- Encloses a two-stage, grease-filled gearbox that carries and turns a chuck, at any tilt.
- Datum: spindle axis and mid-plane; x right, y to the motor, z along the spindle.
- Spindle: bearings 62 x 12, inner faces z ±21; seals 62 x 7 outside them. Wheel 78.6 across, z 1 to 19.
- Countershaft at x 48, y −14: bearings 28 x 7, inner faces z ±22; caps 32 x 5. Ring gear 57 across, z −18 to −4.
- Input cartridge: 42 diameter, x 58, z 0, y 20 to 60; four M4 on a 47.14 square.
- Front cover: 150 x 66, seat y −53.5, centre x 17.5; M5 at 0 and ±35 (z ±27), ±69 (z ±19).
- Cheeks at x −60 and 95: M8 at y ±40, z ±35; 4 mm dowels at y ±54, z −35.
- Brush holder below z −42.5: M5 at x ±21, y 50.
- Loads: 2.7 kN at the upper spindle bearing; 145 N m into the right cheek.
- 300 a year.

Gears, three shafts and two cheeks have to meet in one light, tight box. At 300 a year I sand-cast it in A356 round a single core, then machine its six sides. Outside faces have 1 degree of draft, pockets 2, and most cast corners 3 mm fillets. Corner pads stand proud of the cast skin, so the sides need no facing all over.

The ring gear and the wheel enter from the front through a milled mouth, 126 x 40 mm, which the 78.6 mm wheel passes lying flat. The bearing bores have no shoulders: each pair is bored in line, and circlip grooves hold the bearings, with room for shims. Between the two bearing seats, 50 - 31 - 14 = 5 mm of metal remains.

The decks over the gear room are 5 mm thick, stiffened by 3.5 mm ribs and round bosses. Lugs 8 mm thick have open 9 mm slots and flat seats behind them for the M8 heads.

The weak place is the thick metal beside the input bore. It freezes late, so the mould needs chills there.

The part in FreeCAD (millimetres):

```python
"""Gearbox housing."""

import math
import FreeCAD as App
import Part
from FreeCAD import Vector

LEAD_IN = 0.5  # chamfer at the mouths of the bores; the input bore has twice as much
PITCH = {4: 0.7, 5: 0.8, 6: 1, 8: 1.25}
DOWEL_D = 4
DOWEL_TIGHT = 0.02
BOX_LEFT, BOX_RIGHT, BOX_HALF, BOX_TOP = -60, 95, 60, 42.5
BOX_MID = (BOX_LEFT + BOX_RIGHT) / 2
CHEEK_DOWELS = ((-54, -35), (54, -35))
CHEEK_DOWEL_HOLE = 7
DRAFT, POCKET_DRAFT, CAST_FILLET = 1, 2, 3
SKIN_IN, SKIN_DOWN = 0.6, 0.8  # the cast skin lies behind the machined pads
PAD = 35  # corner pads, from each corner
LUG_T, FRONT_WALL, FRONT_TOP, DECK = 8, 9.5, 38.5, 27
LUG_IN, LUG_Z, LUG_SLOT = 20, 35, 9  # mounting lugs on 80 x 70
FRONT_LUGS = (BOX_LEFT + LUG_IN, BOX_RIGHT - LUG_IN)
LUG_SEAT, LUG_SEAT_Z = (8, 20, 3.2), 27.5  # width, length, corner
ROOM_HALF, ROOM_LEFT, ROOM_RIGHT, ROOM_BACK = 22, -53, 88, 53
ROOM_FRONT, ROOM_CORNER = -46, -28  # behind the lip that carries the gasket; where the room has its full width
MOUTH_L, MOUTH_W, MOUTH_CORNER, MOUTH_DEEP = 126, 40, 7, 13  # milled with the cover's seat
INPUT_X, INPUT_BLOCK = 58, (32, 28)
COUNTER_X, COUNTER_Y = 48, -14
OUT_BOSS_D, COUNTER_BOSS_D, BOSS_TOP = 76, 43, 43
RIB_T, RIB_TOP, LOW_RIB_TOP, RIB_FILLET, SCREW_BOSS_D = 3.5, 41, 35, 2, 12
OUT_BORE = 62
OUT_BEARING_W = 12
OUT_BEARING_Z = 21
COUNTER_BORE = 28
COUNTER_BEARING_W = 7
COUNTER_BEARING_Z = 22
CIRCLIPS = {28: (1.2, 29.4, 1.3, 2.9, 4.8, 5.6), 35: (1.5, 37, 1.6, 3.4, 5.4, 6.8), 62: (2, 65, 2.15, 5.5, 7.3, 8.1)}  # DIN 472: thickness, groove, its width, ring, lug, gap
SHIM_T = 0.5  # picked at assembly: their sum sets a shaft's end play, their difference the hypoid pair's backlash
CAP_D = 32
CAP_W = 5
OUT_CLIP_Z = OUT_BEARING_Z + OUT_BEARING_W + SHIM_T
COUNTER_CLIP_Z = COUNTER_BEARING_Z + COUNTER_BEARING_W + SHIM_T
SEAT_Y = -53.5
COVER_HALF = 33
COVER_END_HALF = 24.5
COVER_MID_HALF = 41
COVER_LONG = 75
COVER_GAP = 0.8
COVER_SCREWS = [(x, s * 27) for x in (-35, 0, 35) for s in (-1, 1)] + [(x, s * 19) for x in (-69, 69) for s in (-1, 1)]
COVER_THREAD = 10
TAPER_FRONT = 20
SLEEVE_D = 42
NEMA_SIDE = 57
NEMA_PITCH = 47.14
MOUNT_THREAD = 8
HOLDER_SCREWS, HOLDER_THREAD = ((-21, 50), (21, 50)), 12  # in two bosses under the gearbox

ORIGIN, X, Y, Z = Vector(0, 0, 0), Vector(1, 0, 0), Vector(0, 1, 0), Vector(0, 0, 1)


def rectangle(x, y, width, length):
    """Corners of a rectangle centred on (x, y), counterclockwise."""
    return [(x + sx * width / 2, y + sy * length / 2) for sx, sy in ((-1, -1), (1, -1), (1, 1), (-1, 1))]


def rounded(points, r, z=0.0, inset=0.0):
    """Wire at height z round a counterclockwise polygon with corners of radius r, moved inward by inset."""
    corners = [Vector(x, y, z) for x, y in points]
    arcs = []
    for k, corner in enumerate(corners):
        a = (corner - corners[k - 1]).normalize()
        b = (corners[(k + 1) % len(corners)] - corner).normalize()
        side = 1 if a.cross(b).z > 0 else -1
        in_a, in_b = Z.cross(a), Z.cross(b)
        centre = corner - a * (r * math.tan(a.getAngle(b) / 2)) + in_a * (side * r)
        reach = side * (r - side * inset)
        arcs.append((centre - in_a * reach, centre - (in_a + in_b).normalize() * reach, centre - in_b * reach))
    edges = []
    for k, arc in enumerate(arcs):
        edges.append(Part.Arc(*arc).toShape())
        edges.append(Part.LineSegment(arc[2], arcs[(k + 1) % len(arcs)][0]).toShape())
    return Part.Wire(edges)


def drafted(points, r, z, height, draft):
    """Rounded polygon extruded from z by height, narrowing with the draft angle."""
    inset = abs(height) * math.tan(math.radians(draft))
    return Part.makeLoft([rounded(points, r, z), rounded(points, r, z + height, inset)], True, True)


def stepped(start, *steps, bore=False, lead_in=LEAD_IN):
    """(r, z) along a shaft or bore from z = start; each step is (diameter, z of its end). Corners that stand out are chamfered."""
    way, points = -1 if bore else 1, []
    for k, (d, end) in enumerate(steps):
        for z, other, along in ((start, k - 1, 1), (end, k + 1, -1)):
            rise = way * (d - steps[other][0]) / 2 if 0 <= other < len(steps) else math.inf
            points += [(d / 2 - way * lead_in, z), (d / 2, z + along * lead_in)][::along] if rise > lead_in else [(d / 2, z)]
        start = end
    return points


def half_section(outside, inside=None):
    """What a turned piece is revolved from; both lists of (r, z) run upward."""
    inside = inside or [(0, outside[0][1]), (0, outside[-1][1])]
    points = [Vector(r, 0, z) for r, z in [*outside, *reversed(inside)]]
    return Part.Face(Part.makePolygon(points + [points[0]]))


def blind_thread(d, deep):
    """A blind tapped hole going down from z = 0, with the tap drill's run-out under it."""
    core = (d - PITCH[d]) / 2
    end = -deep - 2 * PITCH[d]
    section = half_section([(0, end - 0.36 * core), (core, end), (core, -deep), (d / 2, -deep), (d / 2, 0)], [(0, 0)])
    return section.revolve(ORIGIN, Z, 360)


def cover_outline(gap=0.0):
    long, end = COVER_LONG + gap, COVER_END_HALF + gap
    mid, half = COVER_MID_HALF + gap, COVER_HALF + gap
    points = [(-long, -end), (-mid, -end), (-mid, -half), (mid, -half), (mid, -end), (long, -end),
              (long, end), (mid, end), (mid, half), (-mid, half), (-mid, end), (-long, end)]
    return Part.Face(rounded(points, CAST_FILLET + 1))


def room_outline():
    """The gear room in plan."""
    x, y = INPUT_BLOCK
    return [(BOX_MID - MOUTH_L / 2, ROOM_FRONT), (BOX_MID + MOUTH_L / 2, ROOM_FRONT), (ROOM_RIGHT, ROOM_CORNER), (ROOM_RIGHT, y), (x, y),
            (x, ROOM_BACK), (ROOM_LEFT, ROOM_BACK), (ROOM_LEFT, ROOM_CORNER)]


def mouth_outline():
    return Part.Face(rounded(rectangle(0, 0, MOUTH_L, MOUTH_W), MOUTH_CORNER))


def housing_room():
    room = drafted(room_outline(), 2 * CAST_FILLET, 0, ROOM_HALF, DRAFT)
    room = room.makeFillet(CAST_FILLET, [e for e in room.Edges if abs(e.CenterOfMass.z - ROOM_HALF) < 0.01])
    return room.fuse(room.mirror(ORIGIN, Z)).removeSplitter()


def deck_outline():
    return rectangle(BOX_MID, (FRONT_WALL - LUG_T) / 2, BOX_RIGHT - BOX_LEFT - 2 * LUG_T, 2 * BOX_HALF - FRONT_WALL - LUG_T)


def deck_pocket():
    """The open pocket over the gear room, with its bosses and ribs left standing."""
    pocket = drafted(deck_outline(), CAST_FILLET + 1, BOX_TOP, DECK - BOX_TOP, POCKET_DRAFT)
    pocket = pocket.makeFillet(CAST_FILLET, [e for e in pocket.Edges if abs(e.CenterOfMass.z - DECK) < 0.01])
    for centre, d in (((0, 0), OUT_BOSS_D), ((COUNTER_X, COUNTER_Y), COUNTER_BOSS_D)):
        boss = deck_section(d, BOSS_TOP, CAST_FILLET).revolve(ORIGIN, Z, 360)
        pocket = pocket.cut(boss.translated(Vector(*centre, 0)))
    long_rib = rib(RIB_TOP, BOX_RIGHT - BOX_LEFT).rotated(ORIGIN, Z, -90)
    pocket = pocket.cut(long_rib.translated(Vector(BOX_LEFT, COUNTER_Y, 0)))
    pocket = pocket.cut(rib(LOW_RIB_TOP, 2 * BOX_HALF).translated(Vector(COUNTER_X, -BOX_HALF, 0)))
    for x, z in COVER_SCREWS:
        if z >= DECK:
            pocket = pocket.cut(Part.makeCylinder(SCREW_BOSS_D / 2, BOX_HALF / 2, Vector(BOX_MID + x, -BOX_HALF, z), Y))
    return pocket.removeSplitter()


def deck_section(wide, top, blend):
    """Half of a boss or rib that stands on the deck, with draft and a fillet at its foot."""
    foot = wide / 2 + (top - DECK - blend) * math.tan(math.radians(POCKET_DRAFT))
    start, end = Vector(foot + blend, 0, DECK - 0.1), Vector(foot, 0, DECK + blend)
    chord, r = end - start, 1.2 * blend
    sagitta = r - math.sqrt(r ** 2 - (chord.Length / 2) ** 2)
    middle = (start + end) * 0.5 + Vector(-chord.z, 0, chord.x).normalize() * sagitta
    arc = Part.Arc(start, middle, end).toShape()
    line = Part.makePolygon([end, Vector(wide / 2, 0, top), Vector(0, 0, top), Vector(0, 0, DECK - 1), Vector(foot + blend, 0, DECK - 1), start])
    return Part.Face(Part.Wire([arc] + line.Edges))


def rib(top, length):
    """A rib along +y from the origin."""
    half = deck_section(RIB_T, top, RIB_FILLET).extrude(Y * length)
    return half.fuse(half.mirror(ORIGIN, X)).removeSplitter()


CORNER_PADS = [(x, y) for x in (BOX_LEFT + PAD / 2, BOX_RIGHT - PAD / 2) for y in (PAD / 2 - BOX_HALF, BOX_HALF - PAD / 2)]


def housing_half():
    """The upper half, still solid, with its machined pads."""
    width = BOX_RIGHT - BOX_LEFT
    skin = rectangle(BOX_MID, 0, width - 2 * SKIN_IN, 2 * (BOX_HALF - SKIN_IN))
    half = drafted(skin, CAST_FILLET, 0, BOX_TOP - SKIN_DOWN, DRAFT)
    half = half.multiFuse([Part.makeBox(PAD, PAD, BOX_TOP, Vector(x - PAD / 2, y - PAD / 2, 0)) for x, y in CORNER_PADS]).removeSplitter()
    input_pad = Part.makeBox(NEMA_SIDE + 3, LUG_T / 2, BOX_TOP - SKIN_DOWN, Vector(INPUT_X - (NEMA_SIDE + 3) / 2, BOX_HALF - LUG_T / 2, 0))
    half = half.fuse(input_pad).removeSplitter()
    half = half.cut(deck_pocket())
    half = half.cut(Part.makeBox(width - 2 * PAD, 2 * FRONT_WALL + 2, BOX_TOP, Vector(BOX_LEFT + PAD, -BOX_HALF - FRONT_WALL - 1, FRONT_TOP)))
    for centre, d in (((0, 0), OUT_BOSS_D), ((COUNTER_X, COUNTER_Y), COUNTER_BOSS_D)):
        half = half.fuse(Part.makeCylinder(d / 2, BOSS_TOP - RIB_TOP, Vector(*centre, RIB_TOP)))
    return half.removeSplitter()


def bearing_bore(clip_z, *steps):
    """Upper half of a through bore, with its circlip groove and lead-ins."""
    thick, groove, wide = CIRCLIPS[steps[0][0]][:3]
    r, top = steps[0][0] / 2, clip_z + thick
    return [(r, 0), (r, top - wide), (groove / 2, top - wide), (groove / 2, top), (r, top), *stepped(top, *steps, bore=True)[2:]]


def holder_bosses(top):
    """They hang from the lower deck, against the rear wall."""
    boss = deck_section(SCREW_BOSS_D, top, RIB_FILLET).revolve(ORIGIN, Z, 360).rotated(ORIGIN, X, 180)
    return [boss.translated(Vector(x, y, 0)) for x, y in HOLDER_SCREWS]


MOUNT_HOLES = [(sx * NEMA_PITCH / 2, sy * NEMA_PITCH / 2) for sx in (-1, 1) for sy in (-1, 1)]
FRONT_SEAT = App.Placement(Vector(BOX_MID, SEAT_Y, 0), App.Rotation(X, 90)).toMatrix()
REAR_PAD = App.Placement(Vector(INPUT_X, BOX_HALF, 0), App.Rotation(X, -90)).toMatrix()
FLANK_LUGS = (LUG_IN - BOX_HALF, BOX_HALF - LUG_IN)
LUG_FACES = {
    "right": ([(BOX_RIGHT, y) for y in FLANK_LUGS], Y, LUG_T + 1),
    "left": ([(BOX_LEFT, y) for y in FLANK_LUGS], Y, LUG_T + 1),
    "front": ([(x, -BOX_HALF) for x in FRONT_LUGS], X, FRONT_WALL + 1.5),
}


def lug_slots(places, along, deep):
    """The open slots in the upper lugs of one face."""
    slots = []
    through = along.cross(Z) * deep
    side, up = along * (LUG_SLOT / 2), Z * (2 * (BOX_TOP - LUG_Z))
    for x, y in places:
        centre = Vector(x, y, LUG_Z) - through
        left, right = centre - side, centre + side
        arc = Part.Arc(left, centre - Z * (LUG_SLOT / 2), right).toShape()
        line = Part.makePolygon([right, right + up, left + up, left])
        slots.append(Part.Face(Part.Wire([arc] + line.Edges)).extrude(through * 2))
    return slots


def lug_seats():
    """Flat seats behind the lugs, for the heads of the cheek screws."""
    wide, long, corner = LUG_SEAT
    return [Part.Face(rounded(rectangle(x, y, wide, long), corner, LUG_SEAT_Z)).extrude(Z * BOX_TOP)
            for x in (BOX_LEFT + LUG_T + wide / 2, BOX_RIGHT - LUG_T - wide / 2) for y in FLANK_LUGS]


def make_housing():
    housing = housing_half()
    for centre, bore in (((0, 0), bearing_bore(OUT_CLIP_Z, (OUT_BORE, BOSS_TOP))), ((COUNTER_X, COUNTER_Y), bearing_bore(COUNTER_CLIP_Z, (COUNTER_BORE, BOSS_TOP - CAP_W), (CAP_D, BOSS_TOP)))):
        housing = housing.cut(half_section(bore).revolve(ORIGIN, Z, 360).translated(Vector(*centre, 0)))
    for places, along, deep in LUG_FACES.values():
        housing = housing.cut(lug_slots(places, along, deep))
    housing = housing.cut(lug_seats())
    housing = housing.fuse(housing.mirror(ORIGIN, Z)).removeSplitter()
    housing = housing.cut(housing_room())
    housing = housing.multiFuse(holder_bosses(BOX_TOP)).removeSplitter()

    thread = blind_thread(5, HOLDER_THREAD).rotated(ORIGIN, X, 180)
    housing = housing.cut([thread.translated(Vector(x, y, -BOX_TOP)) for x, y in HOLDER_SCREWS])
    housing = housing.cut([Part.makeCylinder((DOWEL_D - DOWEL_TIGHT) / 2, 2 * CHEEK_DOWEL_HOLE, Vector(x - CHEEK_DOWEL_HOLE, y, z), X)
                           for x in (BOX_LEFT, BOX_RIGHT) for y, z in CHEEK_DOWELS])

    housing = housing.cut(cover_outline(COVER_GAP).extrude(Z * LUG_T).transformed(FRONT_SEAT))
    housing = housing.cut(mouth_outline().extrude(Z * -MOUTH_DEEP).transformed(FRONT_SEAT))
    thread = blind_thread(5, COVER_THREAD)
    housing = housing.cut([thread.translated(Vector(x, y, 0)).transformed(FRONT_SEAT) for x, y in COVER_SCREWS])

    r, mouth, deep = SLEEVE_D / 2, 2 * LEAD_IN, BOX_HALF - TAPER_FRONT + 1
    sleeve_bore = half_section([(r, -deep), (r, -mouth), (r + mouth, 0)]).revolve(ORIGIN, Z, 360)
    housing = housing.cut(sleeve_bore.transformed(REAR_PAD))
    thread = blind_thread(4, MOUNT_THREAD)
    housing = housing.cut([thread.translated(Vector(x, y, 0)).transformed(REAR_PAD) for x, y in MOUNT_HOLES])
    return housing.removeSplitter()


result = make_housing()
Part.show(result)
```
